The cap joins a drone motor's shaft, its steel ring and two swinging blades, and spins at up to 11,700 rpm. Heights are in mm from the motor's mounting face.

The shaft comes up the middle, 2.02 mm across from z 8.5 up, and is held for good. The upper bearing's inner race, 2.9 across, ends at z 8.2, and the cap bears on it; the bearing's fixed flange, 6.2 across, ends at the same height and must not be touched. Windings reach z 8.2 as well. The steel ring is 16.6 outside and 15 inside, with its top at z 9.8.

Each blade turns on an M1.6 shoulder screw 5 mm from the axis, seated at z 11.1, with thread down to 2.6 below the seat. The blade's eye is 4.8 across. At full speed each blade pulls outward with 0.00046 kg x 0.027 m x 1,225² = 19 N. The motor needs cooling air through the top. 200,000 a year.

Balance decides the process: everything round is turned from aluminium 6061-T6 bar, and the blade holes and vents are drilled afterwards.

The shaft needs a long grip, so a nose 4 mm across rises 3 mm above the top face. With the hub below it, the 2.00 mm bore is 5.9 mm long and grips the 2.02 mm shaft over about 5.4 mm by a press fit. The nose leaves 0.6 mm to each blade's eye.

Underneath, only a land of 2.9 mm touches the bearing's inner race. From there the face cones up to z 8.5, clear of the fixed flange and 0.3 mm above the windings. A 14.96 mm spigot centres the steel ring, which is glued on against the rim.

The M1.6 holes go right through and give 1.85 mm of thread, about five turns, under a small relief at the top. Four 3 mm vents sit between them, in a symmetrical pattern so that they do not upset the balance.

The part in build123d (millimetres):

```python
"""Bell cap."""

import math
from build123d import *

BELL_D = 16.6
BELL_TOP = 11.1
STATOR_TOP = 7.6
SHAFT_D = 2
BEARING_FLANGE_T = 0.6
RACE_D = 2.9
RING_BORE, RING_TOP, CAP_UNDER = 15, 9.8, 8.5
CAP_NOSE_D, CAP_NOSE_H = 4, 3
CAP_VENT_D, CAP_VENT_R, CAP_VENT_ANGLES = 3, 5, (62, 118, 242, 298)
RELIEF_D, RELIEF_DEEP = 1.7, 0.75  # room for the end of a blade screw's thread
CAP_BORE, CAP_SPIGOT, CAP_HUB_Z, CAP_TOP = SHAFT_D, RING_BORE - 0.04, STATOR_TOP + BEARING_FLANGE_T, BELL_TOP + CAP_NOSE_H
BELL_BEVEL, EDGE, LEAD_IN = 0.5, 0.3, 0.2
THREAD_D = 1.6
BLADE_PIVOT = 5


def polar(r, angle, x=0, y=0):
    return x + r * math.cos(math.radians(angle)), y + r * math.sin(math.radians(angle))


def pair(point):
    return [point, (-point[0], *point[1:])]


BLADE_HOLES = pair((BLADE_PIVOT, 0))
CAP_VENTS = [polar(CAP_VENT_R, angle) for angle in CAP_VENT_ANGLES]

bore, spigot, rim, nose = CAP_BORE / 2, CAP_SPIGOT / 2, BELL_D / 2, CAP_NOSE_D / 2
with BuildPart() as cap:
    with BuildSketch(Plane.XZ):
        Polygon((bore, CAP_HUB_Z + LEAD_IN), (bore + LEAD_IN, CAP_HUB_Z), (RACE_D / 2, CAP_HUB_Z), (RACE_D / 2 + CAP_UNDER - CAP_HUB_Z, CAP_UNDER), (spigot - LEAD_IN, CAP_UNDER),
                (spigot, CAP_UNDER + LEAD_IN), (spigot, RING_TOP), (rim, RING_TOP), (rim, BELL_TOP - BELL_BEVEL), (rim - BELL_BEVEL, BELL_TOP), (nose, BELL_TOP),
                (nose, CAP_TOP - EDGE), (nose - EDGE, CAP_TOP), (bore, CAP_TOP), align=None)
    revolve(axis=Axis.Z)
    with Locations([(*at, BELL_TOP) for at in BLADE_HOLES]):
        CounterBoreHole(THREAD_D / 2, RELIEF_D / 2, RELIEF_DEEP)
    with Locations(CAP_VENTS):
        Hole(CAP_VENT_D / 2, 2 * CAP_TOP)

result = cap.part
```
